- Needed: 1,000,000 a year, for dry indoor use and handling with bare fingers.
- Job: push a small steel nut up under the lips of a profile slot until its screw is tightened.
- Datum: the nut's thread axis, at its shoulders, which touch the lips. Depths run down.
- Seat: a flat on the nut's flank, 16 mm long, sloping 58 degrees to the shoulders. The spring's root edge lies 5.7 mm from the axis at 0.5 mm depth; the flat supports it for 1.9 mm down and inwards, then curves away. Six laser spot welds, in a row 0.6 mm from the root edge, hold the spring to the flat.
- Slot floor: 6.8 mm deep. The spring presses here, near the axis, with 5 to 8 N.
- An M5 screw passes along the axis almost to the floor.
- While the nut is rolled in, the free part is swung about 24 degrees towards the nut, and must spring back.
- Slot length available: 18 mm.

Since the seat already slopes towards the floor, a flat blank will do, stamped from strip without any forming. At 8.4 mm long it would reach 7.7 mm deep; the floor at 6.8 bends it by 0.9 mm and its tips land close to the axis.

I estimate 7 N at 0.12 mm thickness, to be tested. Force follows the cube of thickness, so 0.10 would give 4 N and 0.15 nearly 14, both outside the range.

The notch, 6 mm wide and 5 deep with a round end, clears the screw by 0.5 mm a side and leaves two 5 mm tabs on a full-width root. Where the leaf leaves its seat, 7 N on a 4.6 mm lever gives about 840 MPa. Rolling in adds more, so the 301 strip is in temper +C1900, yielding at 1,700 MPa or above, with the tabs along the rolling direction. Corners are rounded to 0.8 mm for fingers.

The model, in CadQuery:

```python
"""Leaf spring. Flat blank with the root's edge on the y axis and two tabs along +x, the rolling direction."""

import cadquery as cq

LENGTH = 16
LEAF_T = 0.12  # holds the nut up with 7 N
LEAF_L = 8.4
CORNER_R = 0.8
NOTCH_W = 6  # the screw passes between the tabs
NOTCH_DEPTH = 5  # the tabs and the full-width root share the bending evenly

notch = (
    cq.Workplane("XY")
    .center(LEAF_L, 0)
    .slot2D(2 * NOTCH_DEPTH, NOTCH_W)
    .extrude(LEAF_T)
)

leaf = (
    cq.Workplane("XY")
    .box(LEAF_L, LENGTH, LEAF_T, centered=(False, True, False))
    .cut(notch)
    .edges("|Z and (<X or >X)")
    .fillet(CORNER_R)
)

result = leaf
```
